Motor shaft of a quadcopter; the propeller sits directly on it. Datum: lower end face.
- Two ball bearings, bore 6, at 0 to 5 and 26.5 to 31.5. The shaft must draw out of them upward for cleaning.
- A wave spring, 6.4 bore and 8 outside, stands on the upper bearing. It needs a shoulder at 33.9 and pushes with 30 N.
- An M3 screw with a washer at the lower end holds the shaft down.
- The motor's aluminium bell has a 6.00 bore from 36.5 to 42.5. It must not slip or sink; M3 holes in its hub leave 1.5 mm of wall round the bore.
- Propeller hubs, 10 to 15 thick, sit on the bell at 42.5 under an M6 nut 8 tall.
- Loads: 79 N upward, 1.65 N m, 16,100 rpm.
- 1,200 a year.

Running true at 16,100 rpm and drawing out again and again call for a hard, ground surface. I turn the shaft from 420 stainless steel, harden the journal, then grind journal and bell seat.

- The journal is 5.99, a sliding fit in the bearings.
- A collar, 8 across, reaches from 33.9 to 36.5. Its lower face presses the spring, and its upper face stops the bell.
- The bell's seat is 6.03, a 0.03 press. Counting only the 1.5 mm wall inside the hub's screw holes, it grips with about 110 MPa x 113 mm² x 0.12 x 3 mm = 4.5 N m, against 1.65.
- M6 thread runs from 49.5 to 67. A 10 mm hub puts the nut at 52.5, and a 15 mm hub ends it at 65.5.

The lower end is tapped M3, 8 deep. A centre hole in the top supports the shaft for grinding. At the lower end, a 60° countersink in the M3 hole, 4 across, is the other centre: without it, the grinder's point would bear on the sharp mouth of the thread, and the journal could not be trusted to run true. It leaves a flat ring 0.7 wide for the washer.

CAD program (CadQuery, mm):

```python
"""Shaft. From its lower end: journal, collar, seat of the bell top, M6 thread."""

from math import radians, tan
import cadquery as cq

M3_CORE = 2.5
COLUMN_TOP = 34
BEARING_BORE = 6
LOWER_BEARING_Z = 2.5
LEAD_IN = 0.3
RING_Z = 11
RING_H = 24.5
SPIGOT_H = 3.5
TOP_H = 13
BELL_TOP_Z = RING_Z + RING_H - SPIGOT_H
CEILING_H = 7
SHAFT_D, SHAFT_Z, SHAFT_TOP = 6, LOWER_BEARING_Z, 69.5  # M6 propeller shaft
COLLAR_D, SHAFT_PRESS, SHAFT_THREAD_L, SHAFT_DRILL_L = 8, 0.03, 8, 11
JOURNAL_D = BEARING_BORE - 0.01  # g6, so that the bell draws off
PRELOAD_GAP = 2.4
SHAFT_COLLAR, SHAFT_HUB, SHAFT_CROWN, SHAFT_L = (z - SHAFT_Z for z in (COLUMN_TOP + PRELOAD_GAP, BELL_TOP_Z + CEILING_H, BELL_TOP_Z + TOP_H, SHAFT_TOP))
SHAFT_END = 0.7
CENTRE_HOLE_D = 2
SCREW_CENTRE_D = 4  # 60 degree countersink in the M3 hole, the lower centre for grinding


def section(points):
    """Half a turned section, (radius, height), standing on the XZ plane."""
    return cq.Workplane("XZ").polyline(points).close()


r, journal, seat = SHAFT_D / 2, JOURNAL_D / 2, (SHAFT_D + SHAFT_PRESS) / 2
shaft = section([(0, 0), (r - LEAD_IN, 0), (journal, LEAD_IN), (journal, SHAFT_COLLAR), (COLLAR_D / 2, SHAFT_COLLAR), (COLLAR_D / 2, SHAFT_HUB), (seat, SHAFT_HUB), (seat, SHAFT_CROWN),
                 (r, SHAFT_CROWN + 1), (r, SHAFT_L - SHAFT_END), (r - SHAFT_END, SHAFT_L), (0, SHAFT_L)]).revolve(360, (0, 0, 0), (0, 1, 0))

screw_hole = section([(0, 0), (SCREW_CENTRE_D / 2, 0), (3 / 2, (SCREW_CENTRE_D - 3) / 2 / tan(radians(30))), (3 / 2, SHAFT_THREAD_L),
                      (M3_CORE / 2, SHAFT_THREAD_L), (M3_CORE / 2, SHAFT_DRILL_L), (0, SHAFT_DRILL_L)]).revolve(360, (0, 0, 0), (0, 1, 0))
centre_hole = section([(0, SHAFT_L), (CENTRE_HOLE_D / 2, SHAFT_L), (0, SHAFT_L - CENTRE_HOLE_D / 2 / tan(radians(30)))]).revolve(360, (0, 0, 0), (0, 1, 0))

result = shaft.cut(screw_hole).cut(centre_hole)
```
